Fibre and hoses for a laser head climb the outside of a robot arm in a 27 mm sleeve. At the elbow the sleeve is held at two points, clear of the moving lower arm, by a carrier on two posts.

Datum: midway between the posts, on their end faces.

- Posts: 20 mm across, at x = ±23, y = 0. One M8 screw runs through each from outside.
- Clip 1: sleeve over (−27, 162), its line turned 15° anticlockwise from y.
- Clip 2: sleeve over (−46, 92), turned 45° clockwise from y.
- Each clip has one M5 screw, 20 mm from the sleeve's line on its +x side. Clips sit on the outer face, and their screws have no access from behind.
- The sleeve pulls with up to 20 N in any direction.
- It rides on the elbow, so keep it light. Weld spatter. 300 a year.

Posts and clips all meet one plane, so a flat plate is enough. It is laser-cut from 6061-T6, tapped and powder-coated; aluminium keeps the elbow light.

With no access from behind, the clip screws need threads in the plate. At 6 mm thick it gives M5 seven turns. The threads lie at (−7.7, 167.2) and (−31.9, 77.9), where the turned clips put their feet.

The outline is widest at the posts and tapers toward the far clip, with a bulge on the left under the second one. A 20 N pull at the far clip bends the plate by 3.3 N m at the posts. Beside the two 9 mm holes about 57 mm of width remains in all, so the stress is about 10 MPa. All corners are rounded by at least 10 mm, so the sleeve cannot chafe on a point.

The model, in CadQuery:

```python
"""Sleeve plate."""

import math
import cadquery as cq

CLEAR = {3: 3.4, 4: 4.5, 5: 5.5, 6: 6.6, 8: 9, 10: 11, 16: 18}

CLIP_ARM = 6.5
SLEEVE_D = 27


def clip_screw(clip, d):
    """The screw's place for a P-clip that stands on clip, with the bundle along its y."""
    x, y, turn = clip
    reach = d / 2 + CLIP_ARM
    return x + reach * math.cos(math.radians(turn)), y + reach * math.sin(math.radians(turn))


POST_HOLES = [(-23, 0), (23, 0)]
SLEEVE_PLATE_T = 6
SLEEVE_CLIPS = [(-27, 162, 15), (-46, 92, -45)]  # x, y, turn


def outline(points, t):
    """A polygon plate; a third number rounds that corner."""
    body = cq.Workplane("XY").polyline([(x, y) for x, y, _ in points]).close().extrude(t)
    for x, y, radius in points:
        body = body.edges(cq.selectors.NearestToPointSelector((x, y, t / 2))).fillet(radius)
    return body


result = (
    outline(
        [(-36, -14, 10), (40, -14, 10), (10, 100, 60), (3, 181, 10), (-38, 172, 10), (-58, 92, 20)],
        SLEEVE_PLATE_T,
    )
    # screws
    .faces(">Z").workplane(origin=(0, 0, SLEEVE_PLATE_T))
    .pushPoints(POST_HOLES)
    .hole(CLEAR[8])
    # clips
    .faces(">Z").workplane(origin=(0, 0, SLEEVE_PLATE_T))
    .pushPoints([clip_screw(clip, SLEEVE_D) for clip in SLEEVE_CLIPS])
    .hole(5)
)
```
